The carriage of a ball screw actuator, which also serves as the screw's nut. Datum: rail underside below the block's middle; x across, y along, z up.

- Rail channel: 35 wide, floor at z 6, wall tops at z 21.
- Guide balls 2.381: loaded at x ±17.25, returning at x ±12.45, z 9.5 and 15.5.
- Screw: axis z 16, 8 mm, right hand, lead 6, balls 1.588 on an 8.4 circle, 2.5 turns.
- Return tube 2.4: feet at (4.15, -7.5) and (-4.15, 7.5), leaning 12.8° outward, bow at z 22.7. Its clamp, 12 x 27 x 2, sits at z 22.7 on M2 screws at ±(1.9, 10.2).
- End caps: M2 at x ±9.5, z 12.5; 2 mm pegs at x ±11, z 19.
- Load plate: M4 at x ±12.5, y ±15, underside at z 26.
- Side seals: 1 mm strips on the block's shoulders at z 21.1, from x ±15.6 to ±20.
- 12,150 N down, 1,760 N along. Length at most 47.4, which leaves 69 of travel.
- 5,000 a year; no thread or form grinding.

Ball tracks need a hard skin, while the M4 threads need tough metal. 16MnCr5 gives both: forged, machined soft, then carburised, with the table threads kept soft. Without form grinding the grooves are only polished afterwards, so the block keeps its quench distortion. That is the main risk.

The body is 34.5 wide, 0.25 clear of each wall, and 47.4 long. Guide grooves are 2.5 mm. Over their last 4 mm they ease back by 0.02, and by 0.15 at the very end, so a ball takes up its load gradually.

The nut's groove is cut in an 8.8 bore and relieved to 10.5 at both ends. A pocket down to z 22.7 takes the clamp, and a channel in its floor the tube's bow, both below the load plate. The tube's seats are upright inside and slanted outside, so the leaning legs drop straight in. Only four raised pads are ground to carry the load. Two M3 holes lie between them.

CAD program (CadQuery, mm):

```python
"""Block."""

import math
import cadquery as cq

AXIS_Z = 16                                    # screw axis above the rail's underside
LEAD_IN = 0.3
M2, M3, M4 = 2, 3, 4
TAP_DRILL = {M2: 1.6, M3: 2.5, M4: 3.3}
DRILL_POINT = 140
GUIDE_BALL = 2.381                             # 3/32 inch
ROW_X, ROW_Z = 17.25, (9.5, 15.5)
RACE_D = 2.5
RACE_SHIFT = (RACE_D - GUIDE_BALL) / 2 * math.cos(math.radians(45))   # of each groove's centre: the ball touches both without play
CROWN, CROWN_L, ENTRY, ENTRY_L = 0.02, 4, 0.15, 0.6   # relief at the ends of the block's raceways, and their lead-in
TURN_R, RETURN_D = 2.4, 2.6
ROW_MID = sum(ROW_Z) / 2
RETURN_X = ROW_X - 2 * TURN_R
BLOCK_L, BLOCK_TOP_W, BLOCK_TOP = 47.4, 31, 26
BLOCK_BOTTOM, SHOULDER_Z, BLOCK_EDGE = 6.8, 21.1, 0.6
CROSS_W, PAD_H, PAD_EDGE = 16, 1, 0.4          # the two channels that part the four pads
TABLE_X, TABLE_Y, SPARE_X, SPARE_CSK = 12.5, 15, 12, 5.6
TABLE_THREAD, TABLE_DRILL, SPARE_THREAD, SPARE_DRILL = 6.5, 7.7, 5, 6.5   # depths
POCKET_W, POCKET_L, POCKET_R, POCKET_Z = 13.6, 29, 5, 22.7
NUT_BORE, NUT_L, NUT_RELIEF = 8.8, 26, 10.5
CAP_SCREW_X, CAP_SCREW_THREAD, CAP_SCREW_DRILL = 9.5, 4.2, 5.2
PEG_X = 11
PEG_Z = 19
PEG_D = 2
PEG_HOLE = 2.5
DECK_Z = BLOCK_TOP - PAD_H
LEAD = 6
BALL_CIRCLE = 8.4
TURNS = 2.5
ARCH_R, ARCH_RISE, ARCH_SHIFT = 0.86, 0.05, 0.025   # gothic arch in the axial plane, bearing at about 45 degrees
CIRCUIT_L = TURNS * LEAD
LEAD_ANGLE = math.degrees(math.atan(LEAD / (math.pi * BALL_CIRCLE)))
TUBE_BEND = 3.6
TUBE_SLOT = 2.5
LEG_X, LEG_Y = BALL_CIRCLE / 2 - ARCH_RISE, CIRCUIT_L / 2      # the feet continue the nut's groove
BED_D, BED_X, BED_Y, BED_Z = 3, 3.9, 8.2, 22.9                 # room for the tube's bow in the block
BED_END_D, BED_END_Z = 3.2, 18
CLAMP_SCREW_X = 1.9
CLAMP_SCREW_Y = 10.2
SLIP = 0.03
SIDES = (-1, 1)
TABLE_HOLES = [(s * TABLE_X, e * TABLE_Y) for e in SIDES for s in SIDES]
SPARE_HOLES = [(s * SPARE_X, 0) for s in SIDES]
CLAMP_SCREWS = [(s * CLAMP_SCREW_X, s * CLAMP_SCREW_Y) for s in SIDES]
BED_ENDS = [(-s * BED_X, s * BED_Y) for s in SIDES]
RETURNS = [(s * RETURN_X, z) for s in SIDES for z in ROW_Z]
CAP_SCREWS = [(s * CAP_SCREW_X, ROW_MID) for s in SIDES]
PEGS = [(s * PEG_X, PEG_Z) for s in SIDES]
BLOCK_RACES = [(ROW_X + RACE_SHIFT, z + s * RACE_SHIFT) for s, z in zip(SIDES, ROW_Z)]


def lean(height, angle):
    return height * math.tan(math.radians(angle))


def mouths(y, way, spots):
    """Places (x, z) on a face at y that looks along way * y."""
    return [cq.Location((x, y, z), (-90 * way, 0, 0)) for x, z in spots]


def both_sides(half):
    return half + [(-x, z) for x, z in reversed(half)]


def blind_hole(drill, depth, thread=0, thread_depth=0, mouth=0):
    """What a drill, a tap and a countersink take out, down from z = 0."""
    wide = thread or drill
    steps = [(mouth / 2, 0), (wide / 2, (wide - mouth) / 2)] if mouth else [(wide / 2, 0)]
    if thread:
        steps += [(thread / 2, -thread_depth), (drill / 2, -thread_depth)]
    return turned([(0, 0), *steps, (drill / 2, -depth), (0, -depth - lean(drill / 2, 90 - DRILL_POINT / 2))])


def tapped_hole(size, thread_depth, depth, mouth=0):
    return blind_hole(TAP_DRILL[size], depth, size, thread_depth, mouth)


def turned(profile):
    """A solid of revolution about z from (radius, z) corners."""
    return cq.Workplane("XZ").polyline(profile).close().revolve(360, (0, 0, 0), (0, 1, 0))


def groove_turn():
    """One turn of the nut's gothic arch groove about z."""
    middle, depth = BALL_CIRCLE / 2 - ARCH_RISE, math.sqrt(ARCH_R ** 2 - ARCH_SHIFT ** 2)
    return (
        cq.Workplane("XZ")
        .moveTo(middle - depth, 0)
        .threePointArc((middle, ARCH_SHIFT - ARCH_R), (middle + depth, 0))
        .threePointArc((middle, ARCH_R - ARCH_SHIFT), (middle - depth, 0))
        .close()
        .sweep(cq.Wire.makeHelix(LEAD, LEAD, BALL_CIRCLE / 2), isFrenet=True)
    )


def cut_at(body, tool, places):
    """The body with the tool taken out at each place."""
    for place in places:
        body = body.cut(tool.val().moved(place))
    return body


BED_SPAN = math.hypot(BED_X, BED_Y)
BED_PLANE = cq.Plane(origin=(0, 0, 0), xDir=(-BED_X, BED_Y, 0), normal=(BED_Y, BED_X, 0))
RACE_EASING = [(-BLOCK_L / 2, ENTRY), (ENTRY_L - BLOCK_L / 2, CROWN), (CROWN_L - BLOCK_L / 2, 0)]
RACE_EASING += [(-y, eased) for y, eased in reversed(RACE_EASING)]


def race_centre(x, z, eased):
    """The centre of the block's groove at (x, z), moved back along its line of contact."""
    back = eased * math.cos(math.radians(45))
    return x - math.copysign(back, x), z - math.copysign(back, z - ROW_MID)


# Corners (x, z) of the block's section
outline = both_sides([
    (ROW_X - BLOCK_EDGE, BLOCK_BOTTOM),
    (ROW_X, BLOCK_BOTTOM + BLOCK_EDGE),
    (ROW_X, SHOULDER_Z),
    (BLOCK_TOP_W / 2, SHOULDER_Z),
    (BLOCK_TOP_W / 2, DECK_Z),
])
pad_w, pad_l = (BLOCK_TOP_W - CROSS_W) / 2, (BLOCK_L - CROSS_W) / 2
block = (
    cq.Workplane("XZ")
    .polyline(outline).close()
    .pushPoints(RETURNS).circle(RETURN_D / 2)
    .pushPoints([(0, AXIS_Z)]).circle(NUT_BORE / 2)
    .extrude(BLOCK_L / 2, both=True)
)

# Raceways, crowned at both ends so that the balls take up their load gently
for x, z in both_sides(BLOCK_RACES):
    sections = []
    for y, eased in RACE_EASING:
        race_x, race_z = race_centre(x, z, eased)
        sections.append(cq.Workplane("XZ", origin=(race_x, y, race_z)).circle(RACE_D / 2).val())
    block = block.cut(cq.Workplane(obj=cq.Solid.makeLoft(sections, True)))

# Four pads carry the load
pads = (
    cq.Workplane("XY", origin=(0, 0, DECK_Z))
    .rarray(CROSS_W + pad_w, CROSS_W + pad_l, 2, 2)
    .rect(pad_w, pad_l)
    .extrude(PAD_H)
)
block = block.union(pads).faces(">Z").edges().chamfer(PAD_EDGE)
block = cut_at(block, tapped_hole(M4, TABLE_THREAD, TABLE_DRILL),
               [cq.Location((x, y, BLOCK_TOP)) for x, y in TABLE_HOLES])
block = cut_at(block, tapped_hole(M3, SPARE_THREAD, SPARE_DRILL, SPARE_CSK),
               [cq.Location((x, y, DECK_Z)) for x, y in SPARE_HOLES])

# Pocket for the tube clamp
pocket = (
    cq.Workplane("XY", origin=(0, 0, POCKET_Z))
    .rect(POCKET_W, POCKET_L)
    .extrude(DECK_Z - POCKET_Z)
    .edges("|Z").fillet(POCKET_R)
)
rim = cq.selectors.BoxSelector(
    (0.5 - CROSS_W / 2, -POCKET_L / 2 - 0.5, DECK_Z - 0.01),
    (CROSS_W / 2 - 0.5, POCKET_L / 2 + 0.5, DECK_Z + 0.01),
)
block = block.cut(pocket).edges(rim).chamfer(PAD_EDGE)

# Both ends: relief for the nut's groove, end cap screws and pegs
for way in SIDES:
    end = way * BLOCK_L / 2
    block = block.cut(
        cq.Workplane("XZ", origin=(0, end, AXIS_Z))
        .circle(NUT_RELIEF / 2)
        .extrude(way * (BLOCK_L - NUT_L) / 2)
    )
    block = cut_at(block, tapped_hole(M2, CAP_SCREW_THREAD, CAP_SCREW_DRILL), mouths(end, way, CAP_SCREWS))
    block = cut_at(block, blind_hole(PEG_D, PEG_HOLE, mouth=PEG_D + 2 * LEAD_IN), mouths(end, way, PEGS))

# Ball groove of the nut; turned in fine steps and polished, not ground
turn = groove_turn()
for k in range(-2, 4):
    block = cut_at(block, turn, mouths(k * LEAD - CIRCUIT_L / 2, 1, [(0, AXIS_Z)]))

# Bed of the return tube's bow
block = block.cut(
    cq.Workplane("XY", origin=(0, 0, POCKET_Z))
    .pushPoints(BED_ENDS)
    .circle(BED_END_D / 2)
    .extrude(BED_END_Z - POCKET_Z)
)
bow = (
    cq.Workplane(BED_PLANE)
    .moveTo(-BED_SPAN, BED_END_Z + 1)
    .lineTo(-BED_SPAN, BED_Z - TUBE_BEND)
    .tangentArcPoint((TUBE_BEND, TUBE_BEND))
    .lineTo(BED_SPAN - TUBE_BEND, BED_Z)
    .tangentArcPoint((TUBE_BEND, -TUBE_BEND))
    .lineTo(BED_SPAN, BED_END_Z + 1)
    .wire()
)
block = block.cut(
    cq.Workplane("XY", origin=(BED_X, -BED_Y, BED_END_Z + 1))
    .circle(BED_D / 2)
    .sweep(bow.val())
)
bend = TUBE_BEND * math.cos(math.radians(45))
for side in SIDES:
    block = block.cut(
        cq.Workplane(BED_PLANE)
        .moveTo(side * BED_SPAN, BED_Z - TUBE_BEND)
        .lineTo(side * BED_SPAN, BED_Z)
        .lineTo(side * (BED_SPAN - TUBE_BEND), BED_Z)
        .threePointArc(
            (side * (BED_SPAN - TUBE_BEND + bend), BED_Z - TUBE_BEND + bend),
            (side * BED_SPAN, BED_Z - TUBE_BEND),
        )
        .close()
        .extrude(BED_D / 2, both=True)
    )

# Seats of its feet: upright inside, so that it drops in, and leaning with the leg outside
for side in SIDES:
    sections = []
    for z in (AXIS_Z, POCKET_Z):
        length = lean(z - AXIS_Z, LEAD_ANGLE) + SLIP
        sections.append(
            cq.Workplane("XY", origin=(-side * LEG_X, side * (LEG_Y + length / 2), z))
            .slot2D(length + TUBE_SLOT, TUBE_SLOT, 90)
            .val()
        )
    block = block.cut(cq.Workplane(obj=cq.Solid.makeLoft(sections, True)))
block = block.cut(
    cq.Workplane("XY", origin=(0, 0, POCKET_Z))
    .pushPoints(CLAMP_SCREWS)
    .circle(M2 / 2)
    .extrude(-(POCKET_Z - AXIS_Z) * 0.6)
)

result = block
```
